- One lies on each face of an aluminium wheel carrier and keeps a hub motor's fixed axle from turning in it.
- Datum: the axle's centre; y fore and aft, z up.
- Axle: 16 mm, with two flats 12 mm apart, square to y. Its shoulder (20 mm) presses on one plate and a nut 24 mm across flats on the other, at 25 kN. The nut's thread, M16 × 1.5, begins 2 mm inside its plate.
- Carrier: 6061-T6, 46 mm wide, with a 16.5 mm hole round the axle, its lower edge at z = −24. Two 4 mm dowels at y = ±17 stand 4.5 mm out of each face. On the nut's side the damper's fork begins at z = 18.
- Torque: 35 N m, in both directions. Play may put all of it on one plate.
- Wet and dusty; the wheel comes off for repair.
- Quantity: 800 a year.

The flats decide the material. They are 10.6 mm long, so 35 N m presses their ends with 35 / 0.0071 = 5 kN. In the shoulder's plate, 5 mm thick, the pressure peaks near 370 MPa, and it reverses. In the nut's plate the thread notches the ends of the flats over 2 mm; counted on the other 3 mm alone, the peak is near 620 MPa. Aluminium such as the carrier's would give way; 42CrMo4, bought as plate at 30 HRC, yields at some 750 MPa and holds.

Five millimetres also covers the dowels' 4.5 mm. Each dowel passes on 35 / 0.034 = 1 kN, or about 70 MPa on the 3.7 mm that bear between the chamfers.

At 44 × 32 mm with 6 mm corners, the plate stays within the carrier's edges and 2 mm below the damper's fork. The 25 kN spread at about 30° through its thickness, so under the 20 mm shoulder, the smaller seat, they reach a ring of aluminium 26 mm across: some 310 mm², or about 80 MPa. The carrier yields at 240 MPa or more.

The outline is laser cut. The axle's hole is then milled, with relieved corners that clear the edges of the flats, and both dowel holes are reamed to 4.02 mm in the same set-up. Blackening and a film of oil slow rust.

The part in CadQuery (millimetres):

```python
"""Torque plate. Takes the axle's shoulder or nut, tightened to 25 kN, and its flats; two dowels lead the torque into the carrier.
The origin is the axle's centre on the carrier's face; here x runs fore and aft, y upright, and z out from the carrier"""

import math
import cadquery as cq

DOWEL_SLIP = 4.02
LEAD_IN = 0.4
AXLE_D, AXLE_FLATS, AXLE_RELIEF = 16, 12, 2.1  # the hub motor's axle, and the radius that clears the edges of its flats
TORQUE_PLATE, TORQUE_T, TORQUE_DOWELS = (44, 32), 5, [(-17, 0), (17, 0)]  # a steel plate on each face of the carrier takes the axle's shoulder, nut and flats


def axle_hole():
    r = AXLE_D / 2
    x = AXLE_FLATS / 2
    y = math.sqrt(r ** 2 - x ** 2)  # where the flats end
    top = y + AXLE_RELIEF
    side = x - AXLE_RELIEF
    arc_x = math.sqrt(r ** 2 - top ** 2)  # where the reliefs meet the round of the axle
    return (
        cq.Workplane("XY")
        .moveTo(x, -y)
        .lineTo(x, y)
        .tangentArcPoint((side, top), relative=False)
        .lineTo(arc_x, top)
        .threePointArc((0, r), (-arc_x, top))
        .lineTo(-side, top)
        .tangentArcPoint((-x, y), relative=False)
        .lineTo(-x, -y)
        .tangentArcPoint((-side, -top), relative=False)
        .lineTo(-arc_x, -top)
        .threePointArc((0, -r), (arc_x, -top))
        .lineTo(side, -top)
        .tangentArcPoint((x, -y), relative=False)
        .close()
        .extrude(TORQUE_T)
    )


result = (
    cq.Workplane("XY")
    .box(*TORQUE_PLATE, TORQUE_T, centered=(True, True, False))
    .edges("|Z")
    .fillet(6)
    .faces(">Z")
    .workplane(origin=(0, 0, 0))
    .pushPoints(TORQUE_DOWELS)
    .hole(DOWEL_SLIP)
    .faces("<Z")
    .edges(cq.selectors.RadiusNthSelector(0))
    .chamfer(LEAD_IN)
    .cut(axle_hole())
)
```
